Behind a robot's elbow, two motors stick out of the casing and need a closed cover that comes off for service. The casing's rear face measures 322 x 266 mm with 14 mm corners, and has four M6 threads, 15 mm deep, on 296 x 240 mm about its middle. The motors end 51 mm behind that face, and their cables loop beside them and need some room behind. The whole casing swings about a level axis, parallel to the long side, 155 mm in front of the face and 123 mm below its middle, so corners that reach far out sweep a wide circle. Expect knocks, dust and oil mist; 600 a year.

The cover is a deep dome that gets knocked, and at 600 a year a sand casting in A356 gives it in one piece with 5 mm walls. It stands 90 mm behind the face, which leaves 34 mm between the motors and its inside for cables.

The last 33 mm slope inward by 42 mm on every side. A square box would sweep a radius of √(245² + 256²) = 354 mm about the elbow; the sloped one sweeps about 331 mm. The slope also helps the pattern out of the sand.

The screws sit in scallops at the corners, so ordinary M6 x 20 screws reach the casing without long holes through the dome. Each lug is 10 mm thick, with a 12 mm spot face 2 mm deep that gives the head a flat seat on the raw casting; 12 mm of thread engages. Only the joint face, holes and spot faces are machined.

Silicone liquid gasket seals the joint: between screws up to 296 mm apart, bare metal on bare metal would let oil mist creep in. Each time the cover goes on, both faces are cleaned of old silicone, and the cover's gets a fresh, unbroken bead along its 5 mm rim, led close round the inner side of the four screw holes: the casing's face reaches only 8 mm inward from their middles, less than the cover's lugs. For service, a thin blade cuts the joint free.

The part in build123d (millimetres):

```python
"""Rear cover. The origin lies on the axis about which the casing swings: x to the rear, y along the axis, z up.
The casing's rear face is at x = 155, its middle at y = -51, z = 123."""

import math
from functools import cache
from typing import NamedTuple
from build123d import *

ELBOW_OFFSET = 110
STOCK = 3  # on cast faces that are machined
LEAD = 0.5  # lead-in chamfer
EDGE_BREAK = 0.4  # on cut edges that a hand meets
CLEAR = {3: 3.4, 4: 4.5, 5: 5.5, 6: 6.6, 8: 9, 10: 11, 12: 13.5, 20: 22}
SIDES = {"+X": (1, 0, 0), "-X": (-1, 0, 0), "+Y": (0, 1, 0), "-Y": (0, -1, 0), "+Z": (0, 0, 1), "-Z": (0, 0, -1)}


def polar(radius, angle, at=(0, 0)):
    return at[0] + radius * math.cos(math.radians(angle)), at[1] + radius * math.sin(math.radians(angle))


def rect(u0, u1, v0, v1, radius):
    return [(u0, v0, radius), (u1, v0, radius), (u1, v1, radius), (u0, v1, radius)]


def square(side, radius, at=(0, 0)):
    return rect(at[0] - side / 2, at[0] + side / 2, at[1] - side / 2, at[1] + side / 2, radius)


def bends(corners):
    """Each corner with its radius, the ways to its two neighbours, and half its angle."""
    spots = [Vector(u, v) for u, v, _ in corners]
    for k, here in enumerate(spots):
        a, b = (spots[k - 1] - here).normalized(), (spots[(k + 1) % len(spots)] - here).normalized()
        yield here, corners[k][2], a, b, math.acos(a.dot(b)) / 2


def inset(corners, by, least=3):
    """The outline moved inward, or outward if by is negative."""
    area = sum(p[0] * q[1] - p[1] * q[0] for p, q in zip(corners, [*corners[1:], corners[0]]))
    moved = []
    for here, radius, a, b, half in bends(corners):
        step = by * math.copysign(1, b.cross(a).Z * area)
        spot = here + (a + b).normalized() * (step / math.sin(half))
        moved.append((spot.X, spot.Y, max(radius - step, least)))
    return moved


class Cut(NamedTuple):
    """A machined feature, reached from one side. level: the finished face, or the mouth of a hole."""
    kind: str
    side: str
    level: float
    at: tuple
    d: float = 0
    depth: float = 0
    cored: float = 0
    pitch: float = 0


def faced(side, level, corners, depth=STOCK, cutter=0):
    """cutter: the size of a face or side mill that runs round inside the outline, where an end mill's holder has no room."""
    return Cut("face", side, level, corners, cutter, depth)


def drilled(side, level, d, depth, at):
    return Cut("drill", side, level, at, d, depth)


def spotted(side, level, d, depth, at):
    """A flat counterbore or spot face."""
    return Cut("spot", side, level, at, d, depth)


def slot_outline(ends, d):
    a, b = (Vector(*end) for end in ends)
    along = (b - a).normalized() * (d / 2)
    across = along.rotate(Axis.Z, 90)
    return [(p.X, p.Y, d / 2) for p in (a - along - across, b + along - across, b + along + across, a - along + across)]


CASING_BOX = rect(-212, 110, -10, 256, 14)
CASING_REAR = 155
REAR_SCREWS = [(u, v) for u in (-199, 97) for v in (3, 243)]
REAR_BREAK, REAR_END, REAR_LUG = 212, 245, 10
REAR_SPOT_D, REAR_SPOT = 12, 2  # the spot face under each screw head


def point(side, level, u=0, v=0):
    return Vector({"X": (level, u, v), "Y": (u, level, v), "Z": (u, v, level)}[side[-1]])


def plane(side, level, at=(0, 0), turn=0):
    """The plane that looks to that side, its x turned from u toward v."""
    return Plane(point(side, level, *at), point(side, 0, *polar(1, turn)), SIDES[side])


def rounded_face(corners, lay):
    """A face with rounded corners; lay takes (u, v) into space."""
    arcs = []
    for here, radius, a, b, half in bends(corners):
        run = radius / math.tan(half)
        spots = [here + a * run, here + (a + b).normalized() * (radius / math.sin(half) - radius), here + b * run] if radius else [here]
        arcs.append([lay(p.X, p.Y) for p in spots])
    edges = []
    for before, arc in zip([arcs[-1], *arcs], arcs):
        if (arc[0] - before[-1]).length > 1e-6:
            edges.append(Edge.make_line(before[-1], arc[0]))
        if len(arc) > 1:
            edges.append(Edge.make_three_point_arc(*arc))
    return Face(Wire(edges))


def outline(axis, level, corners):
    return rounded_face(corners, lambda u, v: point(axis, level, u, v))


def merge(lump, blend, mode):
    """Joins a body to the part that is being built, with a fillet where they meet."""
    add(lump, mode=mode)
    if blend:
        fillet(edges(Select.NEW), blend)


def block(axis, start, end, corners, draft=0, edge=0, foot=0, blend=0, mode=Mode.ADD):
    """Extrudes an outline from start to end, with draft, and rounds its end (edge) and its start (foot)."""
    way, face = point(axis, end - start).normalized(), outline(axis, start, corners)
    with BuildPart(mode=Mode.PRIVATE) as lump:
        extrude(face if face.normal_at().dot(way) > 0 else outline(axis, start, corners[::-1]), abs(end - start), taper=draft)
        for radius, which in ((edge, -1), (foot, 0)):
            if radius:
                fillet(lump.faces().sort_by(Axis((0, 0, 0), way))[which].edges(), radius)
    merge(lump.part, blend, mode)


def tap_drill(cut):
    """Diameter and full depth of the hole under a thread or a reamer."""
    if cut.kind == "ream":
        return cut.d - 0.2, cut.depth + 0.5
    return round(cut.d - cut.pitch + 0.01, 1), cut.depth + 2 * cut.pitch


def rims(solid, cut):
    """The outlines that an edge break follows."""
    lay = plane(cut.side, cut.level)
    wires = [face.outer_wire() for face in solid.faces().filter_by(lay) if abs(lay.to_local_coords(face.center()).Z) < 1e-3]
    return [wire for wire in wires if any(Face(wire).is_inside(point(cut.side, cut.level, *at)) for at in cut.at)]


def machine(cuts):
    """Takes the machined features off the part that is being built."""
    tools = []
    for cut in cuts:
        way, r = Vector(SIDES[cut.side]), cut.d / 2
        if cut.kind == "face":
            tools.append(Solid.extrude(outline(cut.side, cut.level, cut.at), way * (cut.depth + 0.2)))
            continue
        if cut.kind == "slot":
            tools.append(Solid.extrude(outline(cut.side, cut.level, slot_outline(cut.at, cut.d)), way * -cut.depth))
            continue
        half = [(r, 0), (r, -cut.depth), (0, -cut.depth - (0.364 * r if cut.kind == "drill" else 0))]
        if cut.kind == "seat":
            half = [(r + LEAD, 0), (r, -LEAD), *half[1:]]
        if cut.kind in ("tap", "ream"):
            d, deep = tap_drill(cut)
            half = [*half[:2], (d / 2, -cut.depth), (d / 2, -deep), (0, -deep - 0.182 * d)]
        if cut.kind == "spigot":
            half = [(r - LEAD, 0), (r, -LEAD), *half[1:]]
        half = [*half[:-1], (cut.cored / 2, -cut.depth), (cut.cored / 2, 0)] if cut.kind in ("spigot", "ring") else [(0, 0), *half]
        tool = Solid.revolve(Face(Wire.make_polygon([(u, 0, v) for u, v in half])), 360, Axis.Z)
        tools += [plane(cut.side, cut.level, centre, 33) * tool for centre in cut.at]
    if tools:
        add(tools, mode=Mode.SUBTRACT)


@cache
def rear_cover_casting():
    def dome(wall):
        with BuildPart(mode=Mode.PRIVATE) as lump:
            rows = ((CASING_REAR - STOCK, wall, 14), (REAR_BREAK - wall / 2, wall + 2, 20), (REAR_END - wall, wall / 2 + 44, 24))
            loft([outline("X", x, inset(CASING_BOX, by, radius)) for x, by, radius in rows], ruled=True)
            fillet([e for e in lump.edges() if e.bounding_box().size.X < 0.1 and e.center().X > CASING_REAR], 14 - wall)
            for u, v in REAR_SCREWS:  # a scallop over each screw
                at = (u + math.copysign(18, u), v + math.copysign(18, v - ELBOW_OFFSET))
                block("X", REAR_END + 5, CASING_REAR + REAR_LUG - 3 * wall, square(62 + 2 * wall, 12 + wall, at), draft=1.5, mode=Mode.SUBTRACT)
        return lump.part

    with BuildPart() as cover:
        add(dome(0))
        add(dome(5), mode=Mode.SUBTRACT)
    return cover.part


REAR_COVER_CUTS = [
    faced("-X", CASING_REAR, rect(-280, 180, -80, 330, 40)),  # takes a bead of silicone liquid gasket, close round the inner side of the screw holes
    drilled("-X", CASING_REAR, CLEAR[6], REAR_LUG + 1, REAR_SCREWS),
    spotted("+X", CASING_REAR + REAR_LUG, REAR_SPOT_D, REAR_SPOT, REAR_SCREWS),
]
blank = rear_cover_casting()
cuts = REAR_COVER_CUTS

with BuildPart() as part:
    add(blank)
    machine([cut for cut in cuts if cut.kind != "break"])
    if sharp := [edge for cut in cuts if cut.kind == "break" for rim in rims(part.part, cut) for edge in rim.edges()]:
        chamfer(list(dict.fromkeys(sharp)), EDGE_BREAK)

result = part.part
```
